An air cylinder lifts a balanced arm by pulling on a short lever behind its shoulder. Design the plate that makes this lever; two of them work as a pair, one on each side of the arm.

Datum: the shoulder's axis, x to the rear. The arm is an 80 × 80 mm square tube that ends at x −52. A bearing block is welded to that end: 100 mm wide, 96 mm high, with a flat back at x −52 and a round front of 48 mm radius about the axis. The plates' inner faces are 80 mm apart, and everything swings between uprights 116 mm apart.

At x 330 a 39.95 mm pin takes the cylinder's pull, at most 38 kN for the pair, within 28° of square to the lever. The plates must pass this moment on into the tube. 240 a year.

Each plate takes 19 kN at 330 mm: 6.3 kN·m at the shoulder. That calls for depth there and a gentle hand-over to the tube. I cut the plate from 10 mm S355, which also brings it flush with the block's faces and leaves 8 mm to each upright.

It is 140 mm deep round the block and has an opening in the block's shape, 0.2 mm larger, for a weld all round. Through the plates alone, as if the block carried nothing, the stress is 285 MPa, under the 355 MPa yield. Toward the pin the plate tapers to a 45 mm radius.

Forward it narrows to a round nose at x −375, so the load enters the tube gradually. Two 12 mm holes are for plug welds.

Two 46 mm holes lie on the middle line, where bending is least; at the first the stress is 148 MPa.

The pin's bore is 40.2 mm, which allows for the pull of the welds.

The part in build123d (millimetres):

```python
"""Tail plate."""

from build123d import *

TAIL = 330  # from the shoulder's axis to the cylinder's pin
LUG_PLAY = 0.2
CYLINDER_PIN_D = 40
ARM_BOX = 80
EYE_R = 48
EYE_BACK = 52
TAIL_T, TAIL_NOSE, TAIL_DEPTH, TAIL_END_R, PLUG_WELDS = 10, -375, 140, 45, (-332, -125)
TAIL_HOLE_D, TAIL_HOLES = 46, (130, 215)
LEAD_IN, WELD_GAP = 0.8, 0.2
Z = Vector(0, 0, 1)


def outline(points, plane=Plane.XY):
    """A closed outline; a third number rounds that corner."""
    with BuildSketch() as flat:
        with BuildLine():
            Polyline(*[p[:2] for p in points], close=True)
        make_face()
        for x, y, r in (p for p in points if len(p) == 3):
            fillet(flat.vertices().sort_by_distance((x, y, 0))[0], r)
    return plane * flat.sketch


def holes(d, points):
    """Round holes in the sketch that is being drawn."""
    with Locations(*points):
        Circle(d / 2, mode=Mode.SUBTRACT)


def peg(at, way, d, length, mode=Mode.ADD):
    """A round boss, or a plain hole, on the part that is being built."""
    add(Solid.make_cylinder(d / 2, length, Plane(at, z_dir=way)), mode=mode)


def drill(at, way, d, depth):
    peg(at, way, d, depth, Mode.SUBTRACT)


def pin_holes(d, points, t, faces=(1,)):
    """Bored holes through a plate, with a lead-in on its upper face (1) and its lower face (0)."""
    for x, y in points:
        drill((x, y, 0), Z, d, t)
        for face in faces:
            add(Solid.make_cone(d / 2 + LEAD_IN, d / 2, LEAD_IN, Plane((x, y, face * t), z_dir=-Z if face else Z)), mode=Mode.SUBTRACT)


CYLINDER_PIN_HOLE = CYLINDER_PIN_D + LUG_PLAY


def eye_outline(play=0):
    with BuildSketch() as shape:
        Circle(EYE_R + play)
        Rectangle(EYE_BACK + play, 2 * (EYE_R + play), align=(Align.MAX, Align.CENTER))
    return shape.sketch


nose, half = ARM_BOX / 2 - 4, TAIL_DEPTH / 2
upper = [(TAIL_NOSE + nose, nose), (TAIL_NOSE + 110, nose), (-150, half), (60, half), (TAIL, TAIL_END_R)]
with BuildPart() as plate:
    with BuildSketch():
        add(outline([(x, -y) for x, y in upper] + upper[::-1]))
        with Locations((TAIL_NOSE + nose, 0)):
            Circle(nose)
        with Locations((TAIL, 0)):
            Circle(TAIL_END_R)
        add(eye_outline(WELD_GAP), mode=Mode.SUBTRACT)  # the flame-cut eye is dressed by hand to go in
        holes(12, [(x, 0) for x in PLUG_WELDS])
        holes(TAIL_HOLE_D, [(x, 0) for x in TAIL_HOLES])
    extrude(amount=TAIL_T)
    pin_holes(CYLINDER_PIN_HOLE, [(TAIL, 0)], TAIL_T)

result = plate.part
```
